- Stands a rover's mast upright on its chassis tube.
- Datum: the chassis tube's centre, under the mast's axis.
- Chassis tube: steel, 25 wide and 15 high, lying flat and running through without a break. It has a 4.5 mm hole across its width at the datum.
- Mast: aluminium tube, 20 square. Its lower end is 14 above the datum, and a 4.5 mm hole, parallel to the first, crosses it 42 above the datum.
- An equipment box surrounds the mast from 103 above the datum.
- A hand may push the mast's top with 100 N along the chassis, 437 above the datum.
- Mud, rain and splashes.
- Two a year.

The push decides this part. Where the neck meets the base, 25.5 above the datum, it gives 100 N x 0.41 m = 41 N m.

I print it in PETG: two a year pay for no mould, and both tubes need close square sockets. It lies on its side on the bed, so that the layers run round the mast's root and the push doesn't peel them apart. The sockets then need supports: the chassis tube's is pushed out, and the mast's, which stands on a floor, is pulled out at the top.

The neck is 33 square round a 20.4 socket, which leaves walls of 6.3. Its section modulus is about 5,100 mm³, so the stress is 8 MPa, low for PETG. The base is 56 long on the chassis tube, to resist rocking, and 45 degree shoulders lead into it.

Both sockets have 0.2 play a side and a lead-in. An M4 bolt through each tube's hole locks it. The mast stands on a floor 6.3 thick above the chassis tube.

CAD program (CadQuery, mm):

```python
"""Mast foot."""

import cadquery as cq

PLAY = 0.2  # a side, in printed sockets
TUBE = 20
SPINE_W = 25
SPINE_H = 15
MAST_FOOT = 14
CLEAR_4 = 4.5
FOOT_W, FOOT_L, FOOT_TOP, FOOT_BOLT = 33, 56, 60, 42


def socket(width, height, depth, plane="XY", origin=(0, 0, 0), lead=0.6):
    """A socket for a tube, from the plane down, with its lead-in."""
    mouth = (
        cq.Workplane(plane, origin=origin)
        .rect(width + 2 * PLAY + 2 * lead, height + 2 * PLAY + 2 * lead)
        .workplane(offset=-lead)
        .rect(width + 2 * PLAY, height + 2 * PLAY)
        .loft(combine=True)
    )
    room = (
        cq.Workplane(plane, origin=origin)
        .rect(width + 2 * PLAY, height + 2 * PLAY)
        .extrude(-depth)
    )
    return room.union(mouth)


shoulder = MAST_FOOT + (FOOT_L - FOOT_W) / 2
foot = (
    cq.Workplane("YZ")
    .polyline([
        (-FOOT_L / 2, -MAST_FOOT), (FOOT_L / 2, -MAST_FOOT), (FOOT_L / 2, MAST_FOOT), (FOOT_W / 2, shoulder), (FOOT_W / 2, FOOT_TOP),
        (-FOOT_W / 2, FOOT_TOP), (-FOOT_W / 2, shoulder), (-FOOT_L / 2, MAST_FOOT),
    ])
    .close()
    .extrude(FOOT_W / 2, both=True)
)

mast_socket = socket(TUBE, TUBE, FOOT_TOP - MAST_FOOT, origin=(0, 0, FOOT_TOP))
spine_socket = socket(SPINE_W, SPINE_H, FOOT_L / 2, plane="XZ", origin=(0, -FOOT_L / 2, 0))
bolts = (
    cq.Workplane("YZ")
    .pushPoints([(0, 0), (0, FOOT_BOLT)])
    .circle(CLEAR_4 / 2)
    .extrude(FOOT_W, both=True)
)

result = (
    foot
    .cut(mast_socket)
    .cut(spine_socket)
    .cut(spine_socket.rotate((0, 0, 0), (0, 0, 1), 180))
    .cut(bolts)
)
```
